Dust bin for a robot vacuum: 400 ml with its filter in, contents visible, lifted out upward. 60,000 a year; suction 1,600 Pa. Millimetres: x right, y forward from the robot's middle, z from the ground.

Room: x −92.8 to 56.7, y −64.4 to 24.3, z 13.5 to 69.4. Right of x −36 and above z 42 it reaches back to y −69.8 (from z 67.4 up, where the bin is lifted through a panel, only between x −32.2 and −6.2); above z 64.5, forward to y 40. On the right, the panel's opening ends at x 54.4.

Keep out:
- x below −70.4: under z 44.
- x −70.4 to −36.8: under z 29, except behind y −35.5 and right of x −61.2; also a motor hood, radius 14.8 about y −20.5, z 24.
- under z 20.5: ahead of y 19.6 (the roller's housing), or of y 8.8 right of x 47 (the latch of the roller's frame).
- right of x 42.5 and above z 63.4: behind y −66.6 (the tank's contacts).
- under z 42: two ribs, 2 mm thick, at x −1 and 35, which back the bin against the inlet's foam. Their faces lean from y −63.95 at the top to −63.7 at the floor.

Inlet 60×18 at x 0, z 35, in front; outlet 72×35 at y −21, z 43.5, on the right. Each wall carries 4 mm foam. The filter, 80×42×14 plus 3 mm foam, stands before the outlet.

The lid has 7.6 mm knuckles at x −80 and 42, on 2 mm pins at y 24.8, z 67, and a rear catch loop at x −19.2, z 51. The pins' outer ends are knurled to 2.09 mm, to grip in the bin.

A switch to the left of the bin's floor, at y 1, z 21.9, senses the bin: its plunger stands out to x −35.1, and the bin presses it back to x −36.6.

Clear polycarbonate shows the dust and survives being knocked on a waste bin's edge. The bin is injection moulded with 1.5 mm walls that lean half a degree.

To reach the volume it fills the room round the motor. An arch of 15.2 mm radius straddles the hood with 0.4 mm to spare, and a leg goes down behind it. That gives about 450 ml.

As the bin drops in, its walls squeeze both foams from 4 to about 3 mm. The lower outside edges are chamfered so that they ride over the foam. The inlet side would bow away from its foam, so a rib beside the opening and a band 2.5 mm thick above it stiffen the wall.

The filter stands on a sill and two ribs. Guides at its ends hold it against its own foam, and it lifts straight out.

Pairs of ears, 3 mm thick, carry the lid's pins. A lug at the rear, 1.1 mm proud, holds the catch. Slides form the two openings and the pin holes.

The model, in build123d:

```python
"""Bin."""

import math
from build123d import *

def polar(radius, angle, centre=(0, 0)):
    return centre[0] + radius * math.cos(math.radians(angle)), centre[1] + radius * math.sin(math.radians(angle))


DRAFT, SHUT = 0.7, 3  # a face leans by the second where the mould's halves slide shut beside it
WALL = 3.5
BELLY = 10
FLOOR = BELLY + WALL
PIN_D = 2
CHAMBER_REAR = 24.3
THROAT = (-30, 30, 26, 44)  # x and z of the passage into the bin
DRIVE_MOTOR = (20.5, 24)
BIN_LEFT, BIN_STEP_X, BIN_RIGHT, BIN_REAR, BIN_STEP_Y, BIN_FRONT = -92.4, -37, 54, -64, 9, 22
BIN_RIM = 66.3
BIN_STEP_Z = 44.3
BIN_SILL_Z = 21
BIN_WALL = 1.5
BIN_TOE = (44.5, 19.2)  # beside the frame's latch the bin's floor runs forward to the roller's housing
SADDLE_X, SADDLE_Z, SADDLE_R, LEG_X = -70, 29.3, 15.2, -61.5  # the bin straddles the roller's motor, with a leg down to the floor behind it
BIN_LID_Z = BIN_RIM + 1.4
BIN_SKIRT = 6
BIN_HINGE = (24.8, 67)
BIN_HINGES = (-80, 42)
KNUCKLE_R = 2.2
KNUCKLE_W = 7.6
EAR_W = 3
CATCH_X = (BIN_LEFT + BIN_RIGHT) / 2
CATCH_W = 24
CATCH_Z = 51
FILTER_T = 12
MESH_T = 2
FILTER_X = BIN_RIGHT - BIN_WALL - 2.3
FILTER_Z = BIN_SILL_Z + BIN_WALL
OUTLET = (-57, 15, 26, 61)
GASKET_W = 4
ADD, CUT, KEEP = Mode.ADD, Mode.SUBTRACT, Mode.INTERSECT
SIDE_VIEW = Plane.YZ  # sketched in y and z, pulled along +x
REAR_VIEW = Plane.XZ  # sketched in x and z, pulled along -y


def rect(x0, x1, y0, y1, r=0):
    with BuildSketch() as sketch:
        with Locations(((x0 + x1) / 2, (y0 + y1) / 2)):
            Rectangle(abs(x1 - x0), abs(y1 - y0))
        if r:
            fillet(sketch.vertices(), r)
    return sketch.sketch


def discs(points, d):
    with BuildSketch() as sketch:
        with Locations(*points):
            Circle(d / 2)
    return sketch.sketch


def disc(d, at=(0, 0)):
    return discs([at], d)


def outline(points):
    """A closed outline; a third number in a point is the radius of the arc that leads to it, negative if it turns left."""
    with BuildSketch() as sketch:
        with BuildLine():
            for a, b in zip(points, [*points[1:], points[0]]):
                RadiusArc(a[:2], b[:2], b[2] * (1 + 1e-9)) if len(b) > 2 else Line(a[:2], b[:2])
        make_face()
    return sketch.sketch


def drafted(sketches, z0, z1, angle=DRAFT, plane=Plane.XY):
    """The sketches extruded from z0 to z1; they narrow on the way by the draft angle, or widen if it is negative."""
    solids, way = [], Vector(0, 0, math.copysign(1, z1 - z0))
    for sketch in sketches if isinstance(sketches, list) else [sketches]:
        for face in sketch.faces():
            solid = Solid.extrude(face.moved(Pos(0, 0, z0)), way * abs(z1 - z0))
            if angle:
                sides = [side for side in solid.faces() if abs(side.normal_at().Z) < 0.5]
                solid = solid.draft(sides, Plane((0, 0, z0), z_dir=way), angle)
            solids.append(solid.moved(plane.location))
    return solids


def pull(sketches, z0, z1, angle=DRAFT, mode=ADD, plane=Plane.XY):
    """Feature: an extrusion with draft."""
    add(drafted(sketches, z0, z1, angle, plane), mode=mode)


def cut(sketches, z0, z1, angle=DRAFT, plane=Plane.XY):
    """Feature: a pocket or hole with draft."""
    pull(sketches, z0, z1, angle, CUT, plane)


def corners(part, inside=True):
    """The edges at which a part's faces meet in a sharp inside corner, or in an outside one."""
    seen, sharp = {}, []
    for face in part.faces():
        for edge in face.edges():
            normal = face.normal_at(edge @ 0.5)
            if normal.cross(seen.setdefault(edge, normal)).dot(edge % 0.5) * (-1 if inside else 1) > 0.2:
                sharp.append(edge)
    return ShapeList(sharp)


def level(edges, *heights):
    """Those of the edges that lie level at one of the heights."""
    return [edge for edge in edges if any(all(abs((edge @ t).Z - z) < 0.01 for t in (0, 0.5, 1)) for z in heights)]


def round_room(room, mouth, r):
    """Feature: the corners of a room that is to be cut from a piece are rounded, except at the height of its mouth."""
    sharp = corners(room, inside=False)
    fillet([edge for edge in sharp if not level([edge], mouth)], r)


def lean(height, angle=DRAFT):
    """How far a drafted wall leans over that height."""
    return height * math.tan(math.radians(angle))


def motor_arch(r):
    """A tunnel about the roller's motor, open below; its sides lean."""
    y, z = -DRIVE_MOTOR[0], DRIVE_MOTOR[1]
    reach, rise = polar(r, SHUT)
    foot = reach + lean(z + rise - BELLY, SHUT)
    return drafted(outline([(y - foot, BELLY), (y + foot, BELLY), (y + reach, z + rise), (y - reach, z + rise, -r)]), BIN_LEFT, BIN_RIGHT + 1, 0, SIDE_VIEW)


def bin_outline(left, front, grow=0):
    return rect(left - grow, BIN_RIGHT + grow, BIN_REAR - grow, front + grow, 4 + grow)


def bin_floor(w):
    """The bin's floor, which gives way to the frame's latch, or the room a wall w inside it."""
    toe_x, toe_y = BIN_TOE
    with BuildSketch() as plan:
        add(outline([(BIN_STEP_X, BIN_REAR), (BIN_RIGHT, BIN_REAR), (BIN_RIGHT, BIN_STEP_Y), (toe_x, BIN_STEP_Y), (toe_x, toe_y), (BIN_STEP_X, toe_y)]))
        fillet(plan.vertices(), 4)
        if w:
            offset(amount=-w)
    return plan.sketch


def bin_step(plan, z, w):
    """One block of the bin, from its rim down to z, or the room a wall w inside it."""
    with BuildPart() as step:
        pull(plan, BIN_RIM, z + w, 0.5)
        underside = step.faces().sort_by(Axis.Z)[0]
        if not w:  # it rides over the gaskets and the switch on these edges
            chamfer(underside.edges(), *((1.6, 4) if z == FLOOR else (1.4, 1.4)), reference=underside)
        elif z == FLOOR:
            chamfer(underside.edges(), 1, 2.5, reference=underside)
        else:
            fillet(underside.edges(), BIN_WALL / 2)
    return step.part


def bin_body(w=0):
    """The bin, stepped over the roller's drive and the frame's latch, or the room a wall w inside it."""
    step = lambda left, front, z: bin_step(bin_outline(left, front, -w), z, w)
    with BuildPart() as body:
        add([step(SADDLE_X, BIN_FRONT, SADDLE_Z), step(LEG_X, -DRIVE_MOTOR[0], FLOOR)])
        add(motor_arch(SADDLE_R + w), mode=CUT)
        add([step(BIN_LEFT, BIN_FRONT, BIN_STEP_Z), step(BIN_STEP_X, BIN_FRONT, BIN_SILL_Z), bin_step(bin_floor(w), FLOOR, w)])
        if w:
            round_room(body.part, BIN_RIM, BIN_WALL / 2)
        else:
            fillet(level(corners(body.part), BIN_SILL_Z), BIN_WALL / 2)
            fillet(level(corners(body.part), BIN_STEP_Z, SADDLE_Z), BIN_WALL / 3)  # these clear the shelves of the bin's well and its hood over the motor
            fillet([edge for edge in corners(body.part) if edge.length > 5], BIN_WALL / 3)
    return body.part


FILTER_Y, MESH_X = (BIN_REAR + BIN_FRONT) / 2, FILTER_X - FILTER_T - MESH_T


def hinge_bores(d):
    """The holes of the bin lid's two pins, from the ends of the bin."""
    reach = KNUCKLE_W / 2 + EAR_W + 0.5
    return [drafted(disc(d, BIN_HINGE), x - side * reach, x + side * 50, 0, SIDE_VIEW)[0] for x, side in zip(BIN_HINGES, (-1, 1))]


(y, z), r = BIN_HINGE, KNUCKLE_R
ear = outline([(BIN_FRONT - 1, z - 8), (BIN_FRONT - 0.1, z - 8), (CHAMBER_REAR - 0.5, z - r - 0.6), (y, z - r), (y + r, z, -r), (y - r, z, -r), (y - r, BIN_RIM), (BIN_FRONT - 1, BIN_RIM)])
with BuildPart() as part:
    add(bin_body())
    add(bin_body(BIN_WALL), mode=CUT)
    with BuildPart(mode=CUT):  # the sill's corner stays square where the filter's gasket seats
        pull(bin_outline(BIN_STEP_X, BIN_FRONT, -BIN_WALL), BIN_RIM, FILTER_Z, 0.5)
        pull(rect(FILTER_X, BIN_RIGHT, 0, BIN_FRONT), FILTER_Z, FILTER_Z + BIN_WALL, 0, KEEP)
    with BuildPart(mode=ADD):  # the filter stands on two ribs and the sill, between two more at its ends, and its gasket presses it against two guides
        for x, reach in ((MESH_X - 1.7, 5.5), (FILTER_X - 5, 2.3)):
            pull([rect(x, x + 1.4, wall, wall + way * reach) for wall, way in ((BIN_REAR, 1), (BIN_FRONT, -1))], BIN_LID_Z - BIN_SKIRT - 4, FLOOR, -0.5)
        pull([rect(MESH_X, BIN_RIGHT, rib - 0.7, rib + 0.7) for rib in (BIN_REAR + 12, FILTER_Y)], FILTER_Z, FLOOR, -0.5)
        add(bin_body(BIN_WALL / 2), mode=KEEP)
    # a rib beside the inlet and a band above it keep the wall against its gasket
    pull(rect(BIN_STEP_X - 1.9, BIN_STEP_X - 0.5, BIN_FRONT - 5.5, BIN_FRONT - 1), BIN_LID_Z - BIN_SKIRT - 4, SADDLE_Z + 1, -0.5)
    pull(rect(BIN_HINGES[0] + KNUCKLE_W / 2 + EAR_W / 2, BIN_HINGES[1] - KNUCKLE_W / 2 - EAR_W / 2, BIN_FRONT - 1, BIN_FRONT + 1), BIN_RIM, THROAT[3] + GASKET_W + 0.6, 0.5)
    roots = [edge for edge in corners(part.part) if edge.length > 10 and edge.center().X < BIN_RIGHT - 2.5]
    fillet([edge for edge in roots if abs(edge.center().X - MESH_X) > 0.5 or edge.center().Y < FILTER_Y], 0.6)  # the front guide's root stays square where the screen seats
    pull(rect(CATCH_X - CATCH_W / 2 + 4, CATCH_X + CATCH_W / 2 - 4, BIN_REAR - 1.1, BIN_REAR + 1), BIN_RIM, CATCH_Z, 0.5)
    for x in BIN_HINGES:
        for side in (1, -1):
            pull(ear, x + side * (KNUCKLE_W / 2 + 0.2), x + side * (KNUCKLE_W / 2 + 0.2 + EAR_W), 0, plane=SIDE_VIEW)
    add(hinge_bores(PIN_D + 0.03), mode=CUT)
    cut(rect(*THROAT, 3), -BIN_FRONT - 1, -BIN_FRONT + 4, 0, REAR_VIEW)
    cut(rect(*OUTLET, 3), BIN_RIGHT + 1, BIN_RIGHT - BIN_WALL - 0.6, 0, SIDE_VIEW)

result = part.part
```
